The servo on our belt box has to slide to tension its belt. Design the plate between them.

Motor: 80 mm square flange, 70 mm pilot 3 mm high, four screws on a 90 mm circle, shaft 19 x 35. Its pulley, 38 mm across, is already on when the plate goes over it.

Box: a pocket 76.2 wide, 88 high and 8 deep, its corners rounded to 3.5. Behind its floor are vertical slots for four M5 screws, ±30 across and ±10 up from the motor's axis. An M3 screw comes down from above on the centreline, 3.5 mm in front of the floor. The belt is 20 wide with its middle 12 mm behind the floor, and must lie wholly over the motor's shaft.

The belt pulls 380 N, the motor weighs 3 kg and gives 6 N m. Make 200 a year.

The belt line sets the thickness. The far edge of the belt is 12 + 10 = 22 mm behind the pocket's floor, and the shaft is 35 mm long, so the flange may stand at most 13 mm in front of the floor. The plate is 13 mm thick.

It is milled from 6061-T6. The part in the pocket is 76 mm wide and 80 mm high, which leaves 8 mm of travel. In front of the pocket the plate widens to 80 mm to back the whole flange. That wider part stops 0.2 mm short of the box, so the plate always seats on the pocket's floor.

The 70 H7 seat is 3.5 mm deep for the 3 mm pilot, and is bored in the same set-up as the M5 flange threads. A 44 mm hole clears the pulley by 3 mm all round. The locking threads are 9.5 mm long, and the M3 thread in the top edge is 15 mm deep.

CAD program (FreeCAD, mm):

```python
"""Motor plate.

The motor's axis is at x = z = 0, and z is up. y runs from the motor to the belt:
the motor's flange seats at y = 55, the box begins at y = 60, and its pocket's floor is at y = 68.
"""

import math
import FreeCAD as App
import Part
from FreeCAD import Vector

PY = Vector(0, 1, 0)
MY = Vector(0, -1, 0)
PZ = Vector(0, 0, 1)
SIDES = (-1, 1)
PITCH = {3: 0.5, 4: 0.7, 5: 0.8, 6: 1, 8: 1.25}  # ISO metric coarse
LEAD_IN = 0.5  # chamfer of bores, seats and shaft ends


def grid(xs, ys, zs):
    return [Vector(x, y, z) for x in xs for y in ys for z in zs]


def both(*sizes):
    return [side * size for size in sizes for side in SIDES]


def polar(r, angle):
    return r * math.cos(math.radians(angle)), r * math.sin(math.radians(angle))


BODY_W = 120
SIDE_Y = BODY_W / 2
MOTOR_W, MOTOR_Y, MOTOR_PLATE_T, MOTOR_PLATE_R = 80, 55, 13, 4
SADDLE_Y = MOTOR_Y + MOTOR_PLATE_T
PULLEY_HOLE = 44
LOCK_SCREW = (30, 10)
SPIGOT_W, SPIGOT_Y = 76, SIDE_Y - 0.2  # the part of the motor plate that lies in the box plate
TENSION_Y = 64.5
MOTOR_PILOT = 70
MOTOR_PILOT_H = 3
MOTOR_CIRCLE = 90
MOTOR_BOLT = polar(MOTOR_CIRCLE / 2, 45)[0]
# Tapped holes: the way that the face looks, their mouths, diameter, depth, blind
MOTOR_PLATE_HOLES = [
    (MY, grid(both(MOTOR_BOLT), [MOTOR_Y], both(MOTOR_BOLT)), 5, MOTOR_PLATE_T, False),  # servo flange
    (PY, grid(both(LOCK_SCREW[0]), [SADDLE_Y], both(LOCK_SCREW[1])), 5, MOTOR_PLATE_T - MOTOR_PILOT_H - LEAD_IN, False),  # lock screws
    (PZ, [Vector(0, TENSION_Y, MOTOR_W / 2)], 3, 15, True)]  # tension screw


def block(width, height, r, start, end):
    """A block centred on the motor's axis, from start to end along y, with rounded corners."""
    box = Part.makeBox(width, end - start, height, Vector(-width / 2, start, -height / 2))
    return box.makeFillet(r, [e for e in box.Edges if e.BoundBox.YLength > (end - start) / 2])


def drill(shape, *patterns):
    for face, at, d, depth, blind in patterns:
        for point in at:
            shape = shape.cut(Part.makeCylinder(d / 2, depth, point, -face))
            if blind:
                # room for chips under a tap
                core = round(d - PITCH[d] + 0.01, 1)
                shape = shape.cut(Part.makeCylinder(core / 2, depth + 3 * PITCH[d], point, -face))
    return shape


def bore(point, way, d, depth):
    """A seat with its lead-in, sunk from point against way."""
    lead_in = Part.makeCone(d / 2 + LEAD_IN, d / 2, LEAD_IN, point, -way)
    seat = Part.makeCylinder(d / 2, depth - LEAD_IN, point - way * LEAD_IN, -way)
    return lead_in.fuse(seat)


plate = block(MOTOR_W, MOTOR_W, MOTOR_PLATE_R, MOTOR_Y, SPIGOT_Y)
plate = plate.fuse(block(SPIGOT_W, MOTOR_W, MOTOR_PLATE_R, SPIGOT_Y, SADDLE_Y)).removeSplitter()
plate = plate.cut(bore(Vector(0, MOTOR_Y, 0), MY, MOTOR_PILOT, MOTOR_PILOT_H + LEAD_IN))  # 70 H7 and M5 on a circle of 90, for an 80 mm servo flange
plate = plate.cut(Part.makeCylinder(PULLEY_HOLE / 2, MOTOR_PLATE_T, Vector(0, MOTOR_Y, 0), PY))
plate = drill(plate, *MOTOR_PLATE_HOLES)

result = plate.removeSplitter()
Part.show(result)
```
